- One sheet of the iron stack that carries a servo motor's windings and leads their flux.
- Datum: the motor's axis.
- Outside: an aluminium housing with a 128 mm bore, which alone must hold the stack against 43 N·m, from -20 to 115 °C.
- Inside: a rotor 88.6 mm across with eight poles. Its magnets are 36° wide and give 0.89 T in the gap.
- Twelve coils, one to a tooth, are wound in place by a needle 2.4 mm wide. Slot liners are 0.5 mm thick.
- An insulator on each end of the stack has three pegs, 2.8 mm thick, on a radius of 60 mm, 120° apart.
- The flux alternates at 333 Hz at working speed.
- 1.92 million sheets a year.

At 333 Hz eddy currents matter, and their loss goes with the square of the thickness. A 0.35 mm sheet has half that of a 0.5 mm one, so I stamp M270-35A in a progressive die.

The rim is 128.2 mm across, 0.2 mm over the housing's bore. The aluminium outgrows the steel by 0.0015 mm per kelvin, so 0.06 mm is still tight at 115 °C. The bore of 90 mm leaves a gap of 0.7 mm to the rotor.

A tooth collects the flux of 23.6 mm of bore. At 12 mm wide it runs at 0.89 × 23.6 / 12 = 1.75 T, about as far as this steel should go. Its sides are parallel, so no part of it chokes first. The yoke is 6.9 mm at its thinnest and takes just under six tenths of a tooth's flux, about 1.8 T.

Slot openings of 3.2 mm pass the needle. Three 3 mm holes take the pegs and also line up the sheets for bonding.

The model, in FreeCAD:

```python
"""Stator lamination."""

import math

import FreeCAD as App
import Part
from FreeCAD import Vector

STATOR_OD = 128
STATOR_SHEET_T = 0.35
STATOR_BORE, SHRINK_FIT = 90, 0.2
SLOTS, TOOTH_W, SLOT_FLOOR, SLOT_CORNER = 12, 12, 55.3, 0.7
TIP_ROOT, TIP_EDGE, SLOT_OPENING = 46.6, 45.4, 3.2  # the winder's needle is 2.4 wide; a lane as wide as the opening stays free down each slot
STACK_PIN_R, STACK_PIN_D, STACK_PINS = 60, 3, 3


def rise(run, degrees):
    return run * math.tan(math.radians(degrees))


def polar(radius, degrees):
    return radius * math.cos(math.radians(degrees)), radius * math.sin(math.radians(degrees))


HALF_SLOT = 180 / SLOTS


def mirrored_in_slot(point):
    """A point beside one tooth, mirrored in the middle of the slot to the next tooth."""
    return polar(math.hypot(*point), 2 * HALF_SLOT - math.degrees(math.atan2(point[1], point[0])))


def beside_lane(x):
    """The edge of the slot's opening and of the lane behind it, for the tooth along x."""
    return x, rise(x, HALF_SLOT) - SLOT_OPENING / 2 / math.cos(math.radians(HALF_SLOT))


def slot_corners():
    """One slot, from inside the bore round to the bore again; its tooth lies along x."""
    side = [beside_lane(STATOR_BORE / 2 - 3), beside_lane(TIP_EDGE), (TIP_ROOT, TOOTH_W / 2), (SLOT_FLOOR, TOOTH_W / 2)]
    return [*side, (SLOT_FLOOR, rise(SLOT_FLOOR, HALF_SLOT)), *map(mirrored_in_slot, reversed(side))]


def slot_cutter():
    points = [Vector(x, y, 0) for x, y in slot_corners()]
    slot = Part.Face(Part.makePolygon(points + points[:1])).extrude(Vector(0, 0, STATOR_SHEET_T))
    corners = [
        e for e in slot.Edges
        if e.BoundBox.ZLength > STATOR_SHEET_T / 2
        and math.hypot(e.CenterOfMass.x, e.CenterOfMass.y) > STATOR_BORE / 2
    ]
    return slot.makeFillet(SLOT_CORNER, corners)


origin, axis = Vector(0, 0, 0), Vector(0, 0, 1)

# the bore's seam lies in a slot opening, so that every tooth tip is one face
bore = Part.makeCylinder(STATOR_BORE / 2, STATOR_SHEET_T).rotated(origin, axis, HALF_SLOT)
slot = slot_cutter()
slots = [slot.rotated(origin, axis, i * 360 / SLOTS) for i in range(SLOTS)]
pins = [
    Part.makeCylinder(STACK_PIN_D / 2, STATOR_SHEET_T, Vector(*polar(STACK_PIN_R, i * 360 / STACK_PINS), 0))
    for i in range(STACK_PINS)
]

lamination = Part.makeCylinder((STATOR_OD + SHRINK_FIT) / 2, STATOR_SHEET_T).cut(bore)
lamination = lamination.cut(slots + pins)

result = lamination
Part.show(result)
```
